Left guide of a lift carriage, travel 1,060 mm. Datum: x forward from the guide rollers' axis, y outward, z up from the base plate.
- Two 52.5 mm rollers, 260 apart, at y −30 to −13, press forward and back with 0.55 kN each; adjustable side rollers press outward near y −5 with up to 1.9 kN. Their holder enters from the inner side.
- The carriage passes at x 35, y 3 and y −73.
- A crossmember, 50 high, x −43 to −3, rests on this part at z 1,390.
- Chain wheel: centre x −23, z 1,500, radius 37 with chain, y −72 to −44; the washer and screw on its shaft's end reach y −33.
- Top tie: underside at z 1,558.
- From behind: M5 pairs 26 apart at y −40, z 119, 689 and 1,259; M12 x 1 switches at y −38, z 29, 219 and 1,360.
- No milling at this length. 100 a year.

With no milling possible, the rollers must run on a surface as bent. A channel of 5 mm S355, open inward, gives them two flanges and a web. It is 54 mm wide inside, so a roller that bears on one flange is 1.5 mm clear of the other, and the bends may stray by that much.

The rollers run close to the web, which keeps the flange's lever short. At 19 mm, spread over some 40 mm of length, 550 x 19 / (40 x 5² / 6) = 63 MPa.

Outside it is 64 x 70 mm and 1,555 mm long, 3 mm clear of the carriage on the three sides that it passes and of the tie above. At z 1,390 the rear half is notched 53 mm high; the crossmember stands on the notch's lower edge. Above that, the inner 40 mm of the rear flange is cut away for the chain wheel. The 5 mm wall takes the M5 and M12 x 1 threads directly.

The model, in CadQuery:

```python
"""Left upright."""

import cadquery as cq

FRAME_Z = 360
TABLE_T = 10
TABLE_Z = FRAME_Z + TABLE_T
MAST_TOP = 1945
MAST_X = -255
POST = 40
TIE_T = 6
MAST_FRONT = MAST_X + POST / 2
FRAME_GAP = 3  # the welded mast frame stands on the uprights by its crossmember, and is this clear of all else
BEAM_Z = 1771
BEAM_H = 50
UPRIGHT_X, UPRIGHT_Y, UPRIGHT_W, UPRIGHT_T, UPRIGHT_R, TRACK_W = -200, 230, 70, 5, 10, 54
GUIDE_X = UPRIGHT_X - UPRIGHT_T - TRACK_W / 2
UPRIGHT_BACK = GUIDE_X - TRACK_W / 2 - UPRIGHT_T
FOOT_T = 10
FOOT_SHIM = (35, 30, 1, 11, 23)
FOOT_Z = TABLE_Z + FOOT_SHIM[2] + FOOT_T
CLEAT_Z = (500, 1070, 1640)
CLEAT_Y = 190
CLEAT_PITCH = 26
LIMIT_Y = 192
LIMIT_Z = (410, 600, 1741)
SIDES = (1, -1)

UPRIGHT_L = MAST_TOP - TIE_T - FRAME_GAP - FOOT_Z


def make_left_upright():
    """A folded channel, open toward the middle; it hides the chain. The guide rollers run in it as it is bent: each bears on one flange, close to the web,
    and is 1.5 clear of the other, which is more than the bends can stray."""
    t, rear, beam = UPRIGHT_T, UPRIGHT_BACK - GUIDE_X, BEAM_Z - FOOT_Z
    tip = -UPRIGHT_W

    inside = (
        cq.Workplane(origin=(-TRACK_W / 2, tip, 0))
        .box(TRACK_W, UPRIGHT_W - t, UPRIGHT_L, centered=False)
        .edges("|Z").edges(">Y").fillet(UPRIGHT_R)
    )
    channel = (
        cq.Workplane(origin=(rear, tip, 0))
        .box(-2 * rear, UPRIGHT_W, UPRIGHT_L, centered=False)
        .edges("|Z").edges(">Y").fillet(UPRIGHT_R + t)
        .cut(inside)
    )

    corner = cq.Workplane(origin=(rear, tip, beam))
    notch = corner.box(MAST_FRONT + FRAME_GAP - GUIDE_X - rear, UPRIGHT_W, BEAM_H + FRAME_GAP, centered=False)
    channel = channel.cut(notch)  # the crossmember rests in this notch
    sprocket_room = corner.box(-rear, UPRIGHT_W - 30, UPRIGHT_L - beam, centered=False)
    channel = channel.cut(sprocket_room)  # room for the sprocket

    flange = cq.Workplane("YZ", origin=(rear, 0, 0))
    cleat_holes = (
        flange.pushPoints([(CLEAT_Y - UPRIGHT_Y, z + i * CLEAT_PITCH / 2 - FOOT_Z) for z in CLEAT_Z for i in SIDES])
        .circle(5 / 2)
        .extrude(-rear)
    )
    limit_holes = (
        flange.pushPoints([(LIMIT_Y - UPRIGHT_Y, z - FOOT_Z) for z in LIMIT_Z])
        .circle(12 / 2)
        .extrude(-rear)
    )
    return channel.cut(cleat_holes).cut(limit_holes)


result = make_left_upright()
```
